- Carries the lever and the hook of an oven's door latch, on the outside of the door's edge.
- The door's edge is 54 mm deep. Behind it is a plate with four M6 threads on a rectangle 22 mm deep and 52 mm high. Positions are from its middle.
- The hook's pivot screws in with an M8 × 1 end, 9 mm long, 17 mm toward the cabinet and 5 mm up.
- The lever turns on a hardened 6 mm dowel pin, 18 mm long, 17 mm toward the cabinet and 17 mm down.
- Hook and lever sweep across the part on a 1.5 mm shim, whose outer face lies 12.5 mm from the door.
- Load: 80 N on the grip, 114 mm from the pin, against a tooth 9.5 mm beyond it: 960 + 80 = 1,040 N on the pin, 16 mm from the door. The grip lies 27 mm further out.
- Handled; wiped with alcohol. 500 a year.

One solid plate holds both axes, so their 22 mm spacing, on which the tooth's mesh depends, is machined in a single piece. It is 48 × 75 mm, within the door's 54 mm edge, and 11 mm thick, which brings its face up to the shim.

The dowel is pressed into a 6 mm bore and sits 10 mm deep. The lever's 1,040 N acts 10 mm from the middle of that seat, and the grip's 80 N a further 27 mm out: 12,560 N·mm. The peak pressure is 1,040 / 60 + 6 × 12,560 / (6 × 10²) = 143 MPa, below the yield of 304. The M8 × 1 thread goes right through, so the pivot's 9 mm end cannot bottom.

Hook and lever pass over the plate, so its four screws are countersunk flush.

It is milled from flat bar. Stainless 304 can be polished and stay bare where hands and alcohol would wear a coating. The corners are R5 and the outer edges are rounded by 1 mm, so that they don't catch a hand.

The part in FreeCAD (millimetres):

```python
"""Latch base."""

import FreeCAD as App
import Part
from FreeCAD import Vector

LEAF_SCREWS = (22, 52)
HINGE_Y = -109
LEAF_REACH = 34
LATCH_PLATE = (48, 75, 11)
LATCH_Z = 415
LATCH_Y = HINGE_Y - LEAF_REACH
PIVOT_Y, PIVOT_Z, PIVOT_SPAN = LATCH_Y + 17, 420, 22  # of the hook; the lever's pin stands below it
LEVER_PIN_D = 6
PIVOT_THREAD = 8
CLEAR = {3: 3.4, 4: 4.5, 5: 5.5, 6: 6.6, 8: 9}
COUNTERSINK = {d: 2.24 * d for d in (4, 6)}  # ISO 10642


def bores(diameter, points, span):
    """Round holes at points of a plane, between two heights over it."""
    return [Part.makeCylinder(diameter / 2, span[1] - span[0], Vector(x, y, span[0])) for x, y in points]


def grid(width, height, centre=(0, 0)):
    """The four corners of a rectangle."""
    return [(centre[0] + a * width / 2, centre[1] + b * height / 2) for b in (-1, 1) for a in (-1, 1)]


PIVOT_HOLE = (PIVOT_Y - LATCH_Y, PIVOT_Z - LATCH_Z)
LEVER_HOLE = (PIVOT_HOLE[0], PIVOT_HOLE[1] - PIVOT_SPAN)


def latch_plate():
    """Lies on the door's edge at z = 0, with x toward the cabinet and y up."""
    width, height, thickness = LATCH_PLATE
    plate = Part.makeBox(width, height, thickness, Vector(-width / 2, -height / 2, 0))
    corners = [e for e in plate.Edges if abs(e.CenterOfMass.z - thickness / 2) < 0.01]
    plate = plate.makeFillet(5, corners)
    rim = [e for e in plate.Edges if e.CenterOfMass.z > thickness - 0.01]
    plate = plate.makeFillet(1, rim)

    screws = grid(*LEAF_SCREWS)
    hole_radius, sink_radius = CLEAR[6] / 2, COUNTERSINK[6] / 2
    sink_depth = sink_radius - hole_radius  # 90 degree countersink
    sinks = [
        Part.makeCone(hole_radius, sink_radius, sink_depth, Vector(x, y, thickness - sink_depth))
        for x, y in screws
    ]
    return plate.cut(bores(CLEAR[6], screws, (0, thickness))).cut(sinks)


part = latch_plate()
part = part.cut(bores(PIVOT_THREAD, [PIVOT_HOLE], (0, LATCH_PLATE[2])))
part = part.cut(bores(LEVER_PIN_D, [LEVER_HOLE], (0, LATCH_PLATE[2])))

result = part.removeSplitter()
Part.show(result)
```
